A laser drill finds the zero angle of its aperture wheel with an inductive switch. This part is the target that passes the switch once a turn.

Taking the disc's back face as datum:

- The part locates in a round seat 8 mm across and 2 mm deep.
- An M3 screw comes through the disc on the seat's axis and reaches 5 mm past the seat's floor.
- The switch's face is 9 mm behind the disc; the working gap is 1 mm.
- Other passing metal stands 5 mm behind the disc and must not trigger the switch.
- The face towards the switch should be unbroken.
- Speed is at most 75 rpm, in dry indoor air.
- 200 a year.

An inductive switch responds well to steel, and a round post can be turned and tapped from free-cutting bar in little time. Blackening protects it well enough in dry air.

The post is 10 mm long: 2 mm in the seat and 8 mm behind the disc. That gives the 1 mm gap and leaves the other metal 3 mm farther from the switch. Its 7.9 mm diameter slips into the 8 mm seat, so the seat locates it and the screw only has to hold it.

The M3 thread is 6.5 mm deep, more than the 5 mm that the screw reaches, so the screw tightens before it bottoms. The drilled hole stops short of the far end, which stays plain for the switch. Both ends have 0.3 mm chamfers.

The model, in build123d:

```python
"""Home dog. Its plain face, towards the switch, is at z = 0; the disc's back face is at z = 8."""

import math
from build123d import *

EDGE = 0.3
DOG_SEAT_D, DOG_SEAT_H = 8, 2
DOG_PLAY = 0.1
DOG_H = 8  # behind the disc: 3 more than the other passing metal, so the switch at a gap of 1 sees nothing else
DOG_L = DOG_SEAT_H + DOG_H
DOG_THREAD_L, DOG_DRILL_L = 6.5, 7.5
M2_5, M3, M4 = 2.5, 3, 4
PITCH = {M2_5: 0.45, M3: 0.5, M4: 0.7}
UP = (Align.CENTER, Align.CENTER, Align.MIN)


def circles(part, d):
    return part.edges().filter_by(GeomType.CIRCLE).filter_by(lambda edge: abs(2 * edge.radius - d) < 0.001)


def drill_point(d, angle):
    return d / 2 / math.tan(math.radians(angle / 2))


def blind_hole(d, depth, angle):
    """The room that a drill leaves, from z = 0 upward."""
    with BuildPart() as hole:
        with BuildSketch(Plane.XZ):
            Polygon((0, 0), (d / 2, 0), (d / 2, depth), (0, depth + drill_point(d, angle)), align=None)
        revolve(axis=Axis.Z)
    return hole.part


def blind_thread(d, tapped, drilled):
    core = blind_hole(d - PITCH[d], drilled, 140)
    with BuildPart() as hole:
        add(core)
        Cylinder(d / 2, tapped, align=UP)
    return hole.part


# Its plain face is the lowest; the tapped end sits in the disc
thread = blind_thread(M3, DOG_THREAD_L, DOG_DRILL_L)
with BuildPart() as dog:
    Cylinder((DOG_SEAT_D - DOG_PLAY) / 2, DOG_L, align=UP)
    chamfer(circles(dog, DOG_SEAT_D - DOG_PLAY), EDGE)
    with Locations(Location((0, 0, DOG_L), (180, 0, 0))):
        add(thread, mode=Mode.SUBTRACT)

result = dog.part
```
